Design the floor and rear wall of a rover's payload box, five a year. The box is 850 long, 560 wide and 94 high, sits outdoors, and two people lift it off.

Datum: x rearward from the box front, y from the middle, z from the underside. The side walls' inner faces are at y = ±278; their ends turn in to y = ±262. A front wall stands behind x = 2. The lid's front apron comes down to z = 24.5, and its 12 mm wide seal lies at z = 94, from x = 832 to 844.

The hull holds the floor on M6 threads at x = 70, 290, 510 and 730, y = ±250, and at x = 820, y = ±120. Payload rails at y = ±150 are screwed through it with M8 at x = 175 and 550, onto solid nuts. Behind 550 they lean on the floor, with 100 kg centred at x = 575. A 22 mm socket sits at (100, 210).

Between the nuts and the rails the floor is only clamped, so 2 mm is enough there. The rear is where it must be stiff, since the rails lean on it. So floor and rear wall are one sheet: the wall stands 94 mm high, and a 19 mm rim turned in at its top stiffens it and carries the lid's seal.

Aluminium 5052 bends well, welds to the side walls and keeps the box light to lift. At the front a 23 mm sill turns up and stops 1.5 mm below the lid's apron.

The floor fills the 556 mm between the side walls. The bent ends are 522 mm wide, 1 mm clear of the walls' returns at each side.

Beside the bends the floor's corners run on. If they ended at x = 6 and 844, where the bends are relieved, they would stop 4 mm short of the returns' inner faces, and each corner would have an opening of about 4 by 17 mm that lets spray into the box. So from y = ±262 outward they reach x = 2.5 and 847.5, 0.5 mm from the returns, rounded by 3 mm to clear the bends of the side walls. A 1 mm slit parts them from each bend of the floor. Sealant closes the seams that are left, which are at most 1 mm wide.

Ten 7.5 mm holes give the M6 screws some play, for a welded box on a welded hull. Four 9 mm holes pass the rail screws, and one of 22.5 mm the socket.

The model, in CadQuery:

```python
"""Box floor."""

import cadquery as cq

CLEAR = {3: 3.4, 4: 4.5, 5: 5.5, 6: 6.6, 8: 9, 10: 11, 12: 13}
SHEET = 2
BEND = 2 * SHEET
EDGE_BREAK = 0.3  # on the cut edges that a hand meets, where the piece is too large or thin to tumble
HALF = 280
REAR_X = 850
BRACE_X = (175, 550)
BOX_SCREWS_X = (70, 290, 510, 730)
BOX_SCREW_OUT = 250
BOX_SCREW_HOLE = 7.5
BOX_REAR_SCREW = (820, 120)
BOX_H = 94
BOX_SILL = 23
BOX_RETURN = 18
BOX_RIM = 19
RAIL_OUT = 150
PAYLOAD_SOCKET = (100, 210)
PANEL_HOLE = 22.5

BOX_SCREWS = [(x, s * y) for s in (-1, 1) for x, y in (*[(x, BOX_SCREW_OUT) for x in BOX_SCREWS_X], BOX_REAR_SCREW)]
BOX_INNER = HALF - BOX_RETURN - 1


def make_box_floor(edge=EDGE_BREAK):
    front, rear, half, wall = BEND, REAR_X - BEND, HALF - SHEET, BOX_H - BEND
    slit, tip = HALF - BOX_RETURN, SHEET + 0.5  # beside the bends the corners run on, to 0.5 from the side walls' returns
    notch = (tip + front + 2) / 2
    floor = (
        cq.Workplane("XY")
        .moveTo(REAR_X / 2, 0)
        .rect(REAR_X - 2 * tip, 2 * half)
        .extrude(SHEET)
        .edges("|Z")
        .fillet(3)
        .pushPoints([(notch, 0), (REAR_X - notch, 0)])
        .rect(front + 2 - tip, 2 * slit)
        .cutBlind(SHEET)
        .pushPoints([(x, s * RAIL_OUT) for x in BRACE_X for s in (-1, 1)])
        .circle(CLEAR[8] / 2)
        .cutBlind(SHEET)
        .pushPoints(BOX_SCREWS)
        .circle(BOX_SCREW_HOLE / 2)
        .cutBlind(SHEET)
        .pushPoints([PAYLOAD_SOCKET])
        .circle(PANEL_HOLE / 2)
        .cutBlind(SHEET)
    )
    sill = (
        cq.Workplane("XZ")
        .moveTo(0, BOX_SILL)
        .lineTo(0, BEND)
        .tangentArcPoint((front, 0), relative=False)
        .lineTo(front + 2, 0)
        .lineTo(front + 2, SHEET)
        .lineTo(front, SHEET)
        .tangentArcPoint((SHEET, BEND), relative=False)
        .lineTo(SHEET, BOX_SILL)
        .close()
        .extrude(BOX_INNER, both=True)
    )
    back = (
        cq.Workplane("XZ")
        .moveTo(rear - 2, 0)
        .lineTo(rear, 0)
        .tangentArcPoint((REAR_X, BEND), relative=False)
        .lineTo(REAR_X, wall)
        .tangentArcPoint((rear, BOX_H), relative=False)
        .lineTo(REAR_X - BOX_RIM, BOX_H)
        .lineTo(REAR_X - BOX_RIM, BOX_H - SHEET)
        .lineTo(rear, BOX_H - SHEET)
        .tangentArcPoint((REAR_X - SHEET, wall), relative=False)
        .lineTo(REAR_X - SHEET, BEND)
        .tangentArcPoint((rear, SHEET), relative=False)
        .lineTo(rear - 2, SHEET)
        .close()
        .extrude(BOX_INNER, both=True)
    )

    def exposed(e):
        """The flanges' upright ends, which lead on round the bends, and their free long edges."""
        centre = e.Center()
        return e.Length() > 10 and (
            e.BoundingBox().zlen > 10
            or abs(centre.z - BOX_SILL) < 0.01
            or abs(centre.x - (REAR_X - BOX_RIM)) < 0.01
        )

    return floor.union(sill).union(back).edges("|Y or |Z").filter(exposed).chamfer(edge)


result = make_box_floor()
```
